- Balance beam of a weighing cell: a coil on its long arm holds up the load on its short arm.
- Datum: pivot line; y toward the coil, z up; mm.
- Pivot: two 0.1 mm spring strips at x = ±14.5, fixed above to the frame. They must be in tension; M2.5 at z = -5.
- Load strip: at y = -7, pulls down with 2.16 N plus the weight of the pan and its hanger; M2.5 at z = 5.
- Strip seats begin 1.5 from the pivot line.
- Frame posts leave a gap 15 wide from y = 0 to 17. Under the strips' upper seats the frame is open across its width, from y = 0.1 to 9.6 and z = -10 to 1.5. A column stands at y = 79, a link above at z = 11.5.
- Coil: hangs at y = 44 from z = 1.5 by an M2.5 screw, and must be centred while being fixed.
- Balance weight: M2.5, adjustable around y = 18.
- Vane: M2.5 into a side face x = 5, at y = 66, z = 4.
- Stop screw: M3 passing through at y = 74.5, with its head at z = 7.2. It stands in a ledge of the frame at z = 0.8, from y = 62 to 79, which stops the beam below.
- Assembly jig: a 3 mm pin at y = 55.
- 3,000 a year.

To keep the pivot strips in tension, the lever has to hang from them. A crossbar 36 mm wide therefore sits below the pivot line, and the beam, 10 mm wide, runs above it and passes between the frame's posts with 2.5 mm on each side. The arms are 7 and 44 mm, so the coil needs only 2.16 × 7/44 = 0.34 N for the load.

It is milled from a block of 6061-T6, which is light and not drawn to the coil's magnet. Milling also gives the strips flat seats with clean edges. The beam is 7 mm high over the pivot and 5 mm along the tail, where weight counts most.

The coil's hole is 3.4 mm for an M2.5 screw, so the coil can be shifted until centred. The balance weight has a 7 mm slot, and the stop screw a 4 mm hole. A 3 mm hole takes an assembly jig's pin.

The part in FreeCAD (millimetres):

```python
"""Lever. It hangs by its crossbar, so that the pivot strips are in tension.

The pivot line lies at y = 20, z = 52.5; the front is toward -y.
"""

import FreeCAD as App
import Part
from FreeCAD import Vector

STRIP = 0.1
FLEX_GAP = 1.5
FLEX_HOLE = 5
FLEX_X = 14.5
JIG_HOLE = 3
LEVER_JIG = 75
LINK_W = 36
COUPLING_Y = 13
PIVOT_Y = 20
PIVOT_Z = 52.5
WEIGHT_Y = 37
COIL_Y = 64
BEAM_Y = 86
STOP_Y = 94.5
TAIL_Y = 98
LEVER_Z, LEVER_H, TAIL_H, TAIL_W, BAR = PIVOT_Z + FLEX_GAP, 7, 5, 10, 8
CROSSBAR_Z = PIVOT_Z - FLEX_GAP - LEVER_H
COIL_HOLE = 3.4
VANE = (TAIL_W / 2, BEAM_Y, LEVER_Z + TAIL_H / 2)
TAP_DRILL = {2.5: 2.05, 3: 2.5, 5: 4.2}
SMALL_THREAD = 5.5

nose, face = COUPLING_Y + STRIP, PIVOT_Y + STRIP
rear, top, tail = face + BAR, LEVER_Z + LEVER_H, LEVER_Z + TAIL_H

outline = [
    (nose, LEVER_Z), (face, LEVER_Z), (face, CROSSBAR_Z), (rear, CROSSBAR_Z), (rear, LEVER_Z),
    (TAIL_Y, LEVER_Z), (TAIL_Y, tail), (rear, tail), (rear, top), (nose, top),
]
points = [Vector(-TAIL_W / 2, y, z) for y, z in outline]
lever = Part.Face(Part.makePolygon(points + points[:1])).extrude(Vector(TAIL_W, 0, 0))
crossbar = Part.makeBox(LINK_W, BAR, LEVER_H, Vector(-LINK_W / 2, face, CROSSBAR_Z))
lever = lever.fuse(crossbar).removeSplitter()

slot_y, slot_r, slot_c = WEIGHT_Y + 1, 3 / 2, (7 - 3) / 2
a = Vector(slot_r, slot_y - slot_c, LEVER_Z)
b = Vector(slot_r, slot_y + slot_c, LEVER_Z)
c = Vector(-slot_r, slot_y + slot_c, LEVER_Z)
d = Vector(-slot_r, slot_y - slot_c, LEVER_Z)
slot = Part.Wire([
    Part.LineSegment(a, b).toShape(),
    Part.Arc(b, Vector(0, slot_y + slot_c + slot_r, LEVER_Z), c).toShape(),
    Part.LineSegment(c, d).toShape(),
    Part.Arc(d, Vector(0, slot_y - slot_c - slot_r, LEVER_Z), a).toShape(),
])
lever = lever.cut(Part.Face(slot).extrude(Vector(0, 0, TAIL_H)))

for y, diameter in [
    (COIL_Y, COIL_HOLE),  # wide: the coil stands centred on three shims while its screw is tightened
    (LEVER_JIG, JIG_HOLE),
    (STOP_Y, 4),
]:
    lever = lever.cut(Part.makeCylinder(diameter / 2, TAIL_H, Vector(0, y, LEVER_Z)))

for x in (-FLEX_X, FLEX_X):
    seat = Vector(x, PIVOT_Y, PIVOT_Z - FLEX_HOLE)
    lever = lever.cut(Part.makeCylinder(2.5 / 2, BAR + 1, seat, Vector(0, 1, 0)))

# A blind thread; the tap drill goes 1.5 deeper.
seat = Vector(0, COUPLING_Y + STRIP, PIVOT_Z + FLEX_HOLE)
lever = lever.cut(Part.makeCylinder(TAP_DRILL[2.5] / 2, SMALL_THREAD + 1.5, seat, Vector(0, 1, 0)))
lever = lever.cut(Part.makeCylinder(2.5 / 2, SMALL_THREAD, seat, Vector(0, 1, 0)))

lever = lever.cut(Part.makeCylinder(2.5 / 2, TAIL_W, Vector(*VANE), Vector(-1, 0, 0)))

result = lever
Part.show(result)
```
